To set a robot's elbow to zero, a fitter pushes an 8 mm gauge through this bracket until it finds a 4 mm mark on the next link. The mark lies 112 mm below the elbow axis, on a face 21 mm in front of the arm's reducer seat. The bracket mounts on a flat 93 mm below the axis, which runs back 34 mm from the plane of that seat. The flat has two M5 threads, 18 mm apart and 24 mm back. Two 4 mm pins on the centre line, 7 and 24 mm back, stand 6 mm proud. A reducer flange of 92 mm radius fills the space above, in front of the seat. Only hand force acts. We use 1,500 a year.

Position matters here, strength hardly at all. I mill the bracket in one piece from 6061, so that the pin holes and the gauge hole belong to the same part.

A foot 6 mm thick and 32 mm wide lies on the flat and passes 1 mm under the reducer's flange. In front of the seat a lug 18 mm thick hangs down and stops 3 mm short of the moving link. Its reamed 8 mm hole guides the gauge over the full 18 mm. The lug tapers to 22 mm and ends 10 mm below the hole's centre.

The pin holes are reamed to 4.02 mm. With that play over a 17 mm pin distance, the gauge's tip, which meets the mark 28 mm in front of the nearer pin, can shift by about 0.04 mm, or 0.02° at the elbow. The two M5 screws only clamp.

The part in FreeCAD (millimetres):

```python
"""Gauge bracket."""

import FreeCAD as App
import Part
from FreeCAD import Vector

CLEAR = {3: 3.4, 4: 4.5, 5: 5.5, 6: 6.6, 8: 9, 10: 11, 20: 22}
GAUGE_SEAT = 8

A3_GAUGE_RADIUS = 112
GAUGE_FLAT, GAUGE_LUG, GAUGE_FOOT, GAUGE_ROUND = (93, 34), (22, 122, 18), (32, 6, 32), 6  # the flat: from the elbow axis, long; the lug's tip: wide, from the elbow axis, thick; the foot: wide, thick, long
GAUGE_SCREWS, GAUGE_PINS = [(-9, -24), (9, -24)], [(0, -7), (0, -24)]  # from the reducer's face


def gauge_lug():
    """Its corners, from the foot to the tip."""
    tip = GAUGE_FLAT[0] + GAUGE_FOOT[1] - GAUGE_LUG[1]
    return [(GAUGE_FOOT[0] / 2, 0), (GAUGE_LUG[0] / 2, tip), (-GAUGE_LUG[0] / 2, tip), (-GAUGE_FOOT[0] / 2, 0)]


def make_gauge_bracket():
    """The lug hangs from the foot, whose underside is z = 0."""
    (width, thick, length), lug = GAUGE_FOOT, GAUGE_LUG[2]
    foot = Part.makeBox(width, lug + length, thick, Vector(-width / 2, -lug, 0))

    corners = [Vector(x, 0, z) for x, z in gauge_lug()]
    hanger = Part.Face(Part.makePolygon(corners + corners[:1])).extrude(Vector(0, -lug, 0))
    tip = corners[1].z
    tip_edges = [e for e in hanger.Edges
                 if abs(e.CenterOfMass.z - tip) < 0.01 and abs(e.CenterOfMass.x) > 1]
    hanger = hanger.makeFillet(GAUGE_ROUND, tip_edges)
    bracket = foot.fuse(hanger).removeSplitter()

    holes = []
    for spots, d in ((GAUGE_SCREWS, CLEAR[5]), (GAUGE_PINS, 4.02)):
        for x, y in spots:
            holes.append(Part.makeCylinder(d / 2, thick + 2, Vector(x, -y, -1)))
    gauge_z = GAUGE_FLAT[0] + GAUGE_FOOT[1] - A3_GAUGE_RADIUS
    holes.append(Part.makeCylinder(GAUGE_SEAT / 2, lug + 2, Vector(0, -lug - 1, gauge_z), Vector(0, 1, 0)))
    return bracket.cut(holes)


result = make_gauge_bracket()
Part.show(result)
```
